The lift of our greenhouse robot runs inside an upright tube, and this part closes the top. It also steadies the lead screw's upper end and stops the carriage if it overruns.

Heights count from the tube's top, and depths from the screw's axis. Outside, the tube runs from 26 mm behind the axis to 14 ahead and is 60 mm wide, with 4 mm walls. Each side wall has a 4.5 mm hole, 14 mm behind the axis and 7 mm down. The front wall has a 4 mm slot for the carriage's fin, open at the top.

The screw ends in a 5.97 mm journal, from 15 to 8 mm down. It runs in a stainless 686 bearing with rubber seals, 6 × 13 × 5, and must slide in it, as screw and tube grow apart by 0.3 mm with heat. The carriage has to stop 14 mm down, where it may push up with 250 N. Water drips from above. We build ten a year.

One milled piece of 6061 can be lid, bearing seat and stop. The lid is 4 mm thick and covers the tube's 40 × 60 mm outline, so most drips run off outside. Some can still run into the slot under its front edge, which is why the bearing is stainless and sealed.

Below it, a plug of 31.8 × 51.8 mm enters the 32 × 52 mm bore with 0.2 mm of play, and a 0.5 mm chamfer leads it in. The plug is 14 mm deep, so its underside is the carriage's stop.

The bearing's seat opens at that underside: 12.99 mm across and 5 mm deep, a light press on the outer ring. The journal stays free to slide through the inner one. A 10 mm hole goes on to 8 mm above the underside and leaves 2 mm beyond the journal's end. It is blind, so no water reaches the bearing from above.

M4 threads in both sides of the plug, 9 mm deep, meet the tube's holes. The carriage pushes at the lead screw's axis, 14 mm ahead of these two screws, and the lid can pry on the tube's rear edge, 12 mm behind them. Together they then carry 250 × 26 / 12 = 542 N, at 271 / 8.8 = 31 MPa in shear, which is still little for steel screws.

The model, in CadQuery:

```python
"""Top cap."""

import cadquery as cq

PITCH = {2: 0.4, 2.5: 0.45, 3: 0.5, 4: 0.7, 5: 0.8}  # ISO metric coarse
BLIND = {3: 8, 4: 9, 5: 10}
BEARINGS = {"6202": (15, 35, 11), "6801": (12, 21, 5), "6804": (20, 32, 7), "688": (8, 16, 5), "686": (6, 13, 5), "626": (6, 19, 6)}
SEAT = 0.01
LEAD_IN = 0.5
MAST_X = 235
MAST_D = 40
MAST_W = 60
MAST_WALL = 4
SCREW_X = 261
SCREW_D = 10
TOP_CAP_T, TOP_PLUG, TOP_SCREW_X = 4, 14, 247


def tapped(plane, origin, d, depth):
    """A blind thread, and the tap drill's run on below it."""
    start = cq.Workplane(plane, origin=origin)
    thread = start.circle(d / 2).extrude(-depth)
    drill = start.circle((d - PITCH[d]) / 2).extrude(-(depth + 2 * PITCH[d]), combine=False)
    return thread.union(drill)


MAST_IN_X, MAST_IN_D, MAST_IN_W, MAST_EDGE = MAST_X + MAST_WALL, MAST_D - 2 * MAST_WALL, MAST_W - 2 * MAST_WALL, 2
BLOCK_PLAY = 0.2

_, od, w = BEARINGS["686"]

# The lid, and the plug that goes into the mast.
lid = (
    cq.Workplane("XY", origin=(MAST_X + MAST_D / 2 - SCREW_X, 0, 0))
    .rect(MAST_D, MAST_W)
    .extrude(TOP_CAP_T)
    .edges("|Z")
    .fillet(MAST_EDGE)
)
plug = (
    cq.Workplane("XY", origin=(MAST_IN_X + MAST_IN_D / 2 - SCREW_X, 0, 0))
    .rect(MAST_IN_D - BLOCK_PLAY, MAST_IN_W - BLOCK_PLAY)
    .extrude(-TOP_PLUG)
    .edges("|Z")
    .fillet(2)
    .faces("<Z")
    .chamfer(LEAD_IN)
)

# A flat-bottomed bearing bore with a lead-in, and room for the screw beyond it.
cap = (
    lid.union(plug)
    .faces("<Z")
    .workplane(origin=(0, 0, -TOP_PLUG))
    .hole(SCREW_D, w + 3)
    .faces("<Z")
    .workplane(origin=(0, 0, -TOP_PLUG))
    .cskHole(od - SEAT, od - SEAT + 2 * LEAD_IN, 90, w)
)

screw = tapped("XZ", (TOP_SCREW_X - SCREW_X, -(MAST_IN_W - BLOCK_PLAY) / 2, -TOP_PLUG / 2), 4, BLIND[4])
result = cap.cut(screw).cut(screw.mirror("XZ"))
```
